The controller board of a small walking robot is bolted to the robot's top plate. A pad is wanted between the two, to raise the board and to take knocks before its edges do.
- The board is 61 mm square, with M3 fixings at (±26.5, ±26.5) mm from its centre. It stands on 3 mm spacers on the pad.
- The pad raises the board by 3 mm and lies flat on the top plate. The same four screws pass through it.
- It stands out at least 4 mm beyond the board on every side.
- Posts to the front and rear leave 73 mm of room along the body.
- It must not conduct, since soldered pins point down at it.
- One is needed a year, for dry indoor use.

A flat insulating pad, 3 mm high, is simply a piece of 3 mm acrylic sheet. The laser cuts outline and holes in one go.

It is 70 mm along the body and 76 mm across. That stands out 4.5 mm beyond the board at front and rear and 7.5 mm at the sides, and leaves 1.5 mm to the posts at each end. Corners are rounded to R3, so that they neither chip nor catch a lead.

The four holes are 3.4 mm for M3 screws, which lets them line up with the holes above and below. The screws only clamp the pad, so it needs no threads or inserts.

The model, in build123d:

```python
"""Carrier plate."""

from build123d import *

M3_FREE = 3.4
SHEET = 3
CARRIER = (70, 76)
CONTROLLER_HOLE = 26.5
QUARTERS = [(1, 1), (-1, 1), (-1, -1), (1, -1)]
CONTROLLER_HOLES = [(a * CONTROLLER_HOLE, b * CONTROLLER_HOLE) for a, b in QUARTERS]

with BuildPart() as plate:
    with BuildSketch():
        RectangleRounded(*CARRIER, 3)
        with Locations(CONTROLLER_HOLES):
            Circle(M3_FREE / 2, mode=Mode.SUBTRACT)
    extrude(amount=SHEET)

result = plate.part
```
